- Purpose: give the wheel of a pool floor robot grip on wet tile, liner and plaster.
- Datum: the wheel's axis, and z = 0 at the inner end of the tyre's seat.
- Seat on the acetal rim: 142.6 mm across at z = 0, 143 mm at z = 23, where a 147 mm flange stops it. Six keys, 60° apart, stand about 0.7 mm out of the seat from z = 12 to the flange; they are 4.4 to 5 mm wide.
- The axle runs 80 mm above the floor.
- The next wheel's axle is 181.5 mm away; the robot's flank is 1.7 mm inboard of z = 0.
- Drive torque up to 3 N m, and 110 N when set down.
- Chlorinated water, sun, rough plaster.
- It must go on without glue. 120,000 a year.

Without glue, stretch has to hold the tyre. I mould its bore 1.5 mm under the rim's radius, about 2 %, and let six pockets take the rim's keys. At 3 N m the keys carry 3/0.0715 = 42 N between them, 7 N each, even if friction gives nothing.

TPU resists wear on plaster and is elastic enough for the stretch. It is injection moulded.

On the rim, the outside reaches 80 mm radius at z = 12 and falls away to both edges. That crown keeps the contact near the middle of the tread, and it is where the mould parts.

Off the rim, the crown is only 78.6 mm in radius. TPU keeps its volume, so when the bore at the crown stretches from 69.9 to 71.4 mm, the body outside it goes from 75.4 to √(75.4² + 71.4² − 69.9²) = 76.8 mm and lifts the ribs by 1.4 mm, to the 80 mm that the axle height asks for. Moulded at 80 mm, the tyre would carry the axle 81.4 mm above the floor. So I mould all outside radii 1.4 mm under their size on the rim. The floors of the pockets are lowered as much, and come to lie about 0.1 mm over the keys.

Fifty ribs stand about 3 mm above the body at the crown. They are about 4 mm wide at the crest on a pitch of 10 mm, so water and sand escape through grooves some 6 mm wide at the crest and 3 mm at the foot. Each rib is widest at the crown and narrows toward both faces, so both mould halves release it.

The model, in CadQuery:

```python
"""Tyre."""

import math
import cadquery as cq

WHEEL_R = 80
TYRE_WIDTH = 25
TYRE_RIBS = 50
RIM_R = 71.5
FLANGE_R = 73.5
TYRE_STRETCH = 1.5  # the tyre's bore is moulded 2 % under its rim
TYRE_LIFT = 1.4  # the stretch lifts the tyre's outside by this, so it is moulded that much smaller
CROWN_R, EDGE_R = WHEEL_R - TYRE_LIFT, FLANGE_R - TYRE_LIFT  # as moulded


def tan(degrees):
    return math.tan(math.radians(degrees))


def turned(corners):
    """A profile (r, z), revolved about the upright through the origin."""
    return cq.Workplane("XZ").polyline(corners).close().revolve(360, (0, 0, 0), (0, 1, 0))


RIM_Z = TYRE_WIDTH - 2
TYRE_CROWN_Z = 12
TYRE_KEYS = 6


def rim_radius(z):
    return RIM_R + (z - RIM_Z) * tan(0.55)


def tyre_keys(grow=0, drop=0):
    x0, z0, z1 = RIM_R - 1.9, TYRE_CROWN_Z - grow, RIM_Z + 0.5
    r0, r1 = RIM_R + 0.6 + grow - drop, RIM_R + 0.8 + grow - drop
    key = (
        cq.Workplane("XY", origin=(0, 0, z0))
        .moveTo((x0 + r0) / 2, 0)
        .rect(r0 - x0, 2 * (2.2 + grow))
        .workplane(offset=z1 - z0)
        .moveTo((x0 + r1) / 2, 0)
        .rect(r1 - x0, 2 * (2.5 + grow))
        .loft(ruled=True)
        .val()
    )
    return cq.Workplane("XY").polarArray(0, 30, 360, TYRE_KEYS).eachpoint(lambda loc: key.moved(loc))


crest = (
    cq.Workplane("XZ")
    .moveTo(75.6, 0)
    .radiusArc((CROWN_R - 0.25, 4.2), -5)
    .lineTo(CROWN_R, TYRE_CROWN_Z)
    .radiusArc((EDGE_R + 1.2, RIM_Z), -15)
    .lineTo(70, RIM_Z)
    .lineTo(70, 0)
    .close()
    .revolve(360, (0, 0, 0), (0, 1, 0))
)

lens = [(-1, 3), (TYRE_CROWN_Z, 4.4), (RIM_Z + 1, 3)]  # z, half width at the root


def lens_points(lean):
    return [(w - lean, z) for z, w in lens] + [(lean - w, z) for z, w in lens[::-1]]


rib = (
    cq.Workplane("YZ", origin=(71.6, 0, 0))
    .polyline(lens_points(0))
    .close()
    .workplane(offset=CROWN_R + 0.3 - 71.6)
    .polyline(lens_points(2.5))
    .close()
    .loft(ruled=True)
)
tread = crest.intersect(rib).val()
treads = cq.Workplane("XY").polarArray(0, 0, 360, TYRE_RIBS).eachpoint(lambda loc: tread.moved(loc))

tyre = (
    turned([
        (rim_radius(0) - TYRE_STRETCH + 0.6, 0),
        (73.4, 0),
        (75.4, TYRE_CROWN_Z),
        (EDGE_R + 0.1, RIM_Z),
        (RIM_R - TYRE_STRETCH, RIM_Z),
        (rim_radius(0.6) - TYRE_STRETCH, 0.6),
    ])
    .union(treads)
    .cut(tyre_keys(0.05, TYRE_LIFT))
)

result = tyre
```
